Two folding blades have to be carried under a quadcopter's motor. Your part is the upper carrier; a strap below the blades is the other. Four per aircraft, 600 a year.

Datum: the motor's lower face on the shaft axis, z down. That face is 28 mm across, with a 12 mm spigot 3 mm long and a 9.5 mm shaft head down to z = 4. It has four M3 threads, 5.5 mm deep, on a 21 mm circle, one pair in line with the blades. Round it the motor's turning rim, 68 mm across, stands 1 mm higher.

The blades pivot on M4 screws 31 mm either side of the axis, put in from below. Each blade's root is 16 mm across, and its washer starts at z = 6. The screws reach up to z = 0.5. Blades swing 130° either way.

At 4,500 rpm each blade pulls outward with about 900 N. Thrust is 50 N and torque 2 N·m. The whole propeller must come off for balancing.

Two opposite pulls of 900 N make this a flat tension bar with a hole in its middle. I mill it from 6061-T6 flat bar in two set-ups and anodise it.

The bar is 80 mm long, 29 mm wide at the waist and about 19 mm at the rounded ends. The weakest section runs through the spigot bore and two screw holes. About 10 mm of width remains, 3.5 mm thick, so the whole pull would stretch it with 900 / 35 = 26 MPa. But the blades' middle lies at z = 9.7, 8 mm below the web's. Without the strap the hub would also bend at the edge of the motor's face, where it is 25 mm wide: 900 × 8 / (25 × 3.5² / 6) = 141 MPa, before any thrust. The strap, 13.5 mm below the web, holds this bending down by taking about 900 × 8 / 13.5 = 530 N of the pull. The propeller must never run without it.

The ends are 6 mm thick under the pivots, which gives each M4 screw 5.5 mm of thread. The middle is relieved to 3.5 mm, so an M3 × 8 screw gets 4.5 mm into the motor and its head lies mostly inside the relief, clear of the blade roots.

The 12 mm bore centres the hub on the spigot, and four screws release the complete propeller. Beyond a 70 mm circle, outside the motor's rim, the ends stand 2 mm higher.

CAD program (CadQuery, mm):

```python
"""Propeller hub. Here z is up, and the motor's lower face lies at z = -37.5."""

import cadquery as cq

CLEAR = {2.5: 2.9, 3: 3.4, 4: 4.5}
LEAD_IN = 0.4
SIDES = (1, -1)
BELL_D = 68
SPIGOT_D = 12
HUB_PCD = 21
HUB_HORN, HUB_TOP, HUB_WEB, HUB_LOW, HUB_D, HUB_END_D = -35.5, -37.5, -41, -43.5, 29, 18
BLADE_R = 31

BLADE_HOLES = [(s * BLADE_R, 0) for s in SIDES]


def hub_outline(waist):
    tip = BLADE_R + HUB_END_D / 2
    return [(0, -waist / 2), (tip, 0.5 - HUB_END_D / 2), (tip, HUB_END_D / 2 - 0.5), (0, waist / 2), (-tip, HUB_END_D / 2 - 0.5), (-tip, 0.5 - HUB_END_D / 2)]


hub = (
    cq.Workplane("XY", origin=(0, 0, HUB_LOW))
    .polyline(hub_outline(HUB_D))
    .close()
    .extrude(HUB_HORN - HUB_LOW)
    .edges("|Z")
    .fillet(HUB_END_D / 2 - 0.5)
)

bell = cq.Workplane("XY", origin=(0, 0, HUB_TOP)).circle(BELL_D / 2 + 1).extrude(HUB_HORN - HUB_TOP)
hub = hub.cut(bell)

hub = (
    hub.pushPoints([(0, 0)])
    .rect(2 * BLADE_R - HUB_END_D, 40)
    .cutBlind(HUB_WEB - HUB_LOW)
    .pushPoints([(0, 0)])
    .circle(SPIGOT_D / 2)
    .cutBlind(HUB_TOP - HUB_LOW)
    .edges(cq.selectors.NearestToPointSelector((0, 0, HUB_TOP)))
    .chamfer(LEAD_IN)
)

hub = (
    hub.polarArray(HUB_PCD / 2, 0, 360, 4)
    .circle(CLEAR[3] / 2)
    .cutBlind(HUB_TOP - HUB_LOW)
    .pushPoints(BLADE_HOLES)
    .circle(2)
    .cutBlind(HUB_TOP - HUB_LOW)
)

result = hub
```
